A child must not get at the button cell in this toy without a screwdriver, and the screw may not come away from the lid. The lid closes a drum 14.2 mm across, whose end face and axis are the datum. On the left, from 6.2 to 7.7 mm off the axis, a lip leaves a gap over that face, which draft narrows from 1.05 to 1.03 mm in height, open from 1.6 mm below the axis to 3.7 mm above it. On the right, 9.1 mm off the axis, an M1.6 brass insert lies 2 mm below the face. The screw is 5 mm long: a neck 1.1 mm across and 3 mm long under its head, then 2 mm of thread. The cell's spring pushes outward with about 1 N. The drum is clear, and 50,000 lids are needed a year.

One screw is enough if the other side hooks in. The lid is a 1 mm plate of clear ABS, injection moulded to match the drum. On the left, a tongue 5.1 mm wide reaches 7.6 mm from the axis, under the lip, with 0.04 mm to spare in height. Its outer edge is chamfered to find the gap.

On the right, an ear 4.6 mm across carries the screw. Below it a collar, 3.7 mm across and 2 mm long, reaches down to the insert, so the screw clamps against brass and doesn't bend the plate.

The collar also makes the screw captive. The hole through the plate is tapped M1.6, and the screw is driven through it once, until its thin neck lies there. When it is undone, its 2 mm of thread draws back into the collar's 1.9 mm bore and stops under the plate's thread. It stays there unless someone deliberately screws it out.

The model, in build123d:

```python
"""Cell lid. The face on the cell is z = 0; y points to the screw, and x down. The screw's hole is drawn at the thread's full 1.6; for the moulding before it is tapped, set thread_d to 1.25."""

from build123d import *

LEAD_IN = 0.3  # chamfer of the tongue's outer edge
CELL_D = 11.6
CELL_Z = 4
CELL_PLAY = 0.2  # all round
WALL = 1.1
PLAY = 0.1
CHAMBER_R = CELL_D / 2 + CELL_PLAY
DRUM_R = CHAMBER_R + WALL
BAY_DEPTH = 7.7
BAY_Z = (2.3, 7.8, 10.2)  # bottom and top of the gap under the lip before draft, where the axis is at CELL_Z; the third isn't used here
LID_T = 1
LID_EDGE = CHAMBER_R + PLAY  # from its middle to the tongue's root
EAR_Y = 9.1
EAR_D = 4.6
COLLAR_D = 3.7
COLLAR_BORE = 1.9
COLLAR_L = 2  # the screw's thread draws back into it, and the lid's own thread keeps the screw by its neck
SCREW_D = 1.6
DOWN = (Align.CENTER, Align.CENTER, Align.MAX)


def span(u0, u1, v0, v1):
    """A rectangle between the given sides."""
    with BuildSketch() as patch:
        with Locations((u0, v0)):
            Rectangle(u1 - u0, v1 - v0, align=(Align.MIN, Align.MIN))
    return patch.sketch


def arch(radius, legs):
    """A half round above the origin, on straight legs."""
    with BuildSketch() as shape:
        Circle(radius)
        split(bisect_by=Plane.ZX)
        Rectangle(2 * radius, legs, align=(Align.CENTER, Align.MAX))
    return shape.sketch


thread_d = SCREW_D

floor, band, _ = BAY_Z
with BuildPart() as lid:
    with BuildSketch() as outline:
        Circle(DRUM_R)
        split(bisect_by=Plane.ZX.offset(-LID_EDGE))
        add(span(CELL_Z - band + 2 * PLAY, CELL_Z - floor - 2 * PLAY, PLAY - BAY_DEPTH, 0))
        with Locations((0, EAR_Y)):
            add(arch(EAR_D / 2, EAR_D))
        fillet([v for v in outline.vertices() if 0 < v.Y < DRUM_R], WALL)
    extrude(amount=LID_T)
    chamfer(lid.faces().sort_by(Axis.Y)[0].edges().sort_by(Axis.Z)[-1], LEAD_IN)
    with Locations((0, EAR_Y, 0)):
        Cylinder(COLLAR_D / 2, COLLAR_L, align=DOWN)
        Cylinder(COLLAR_BORE / 2, COLLAR_L, align=DOWN, mode=Mode.SUBTRACT)
    with Locations((0, EAR_Y, LID_T)):
        Hole(thread_d / 2)

result = lid.part
```
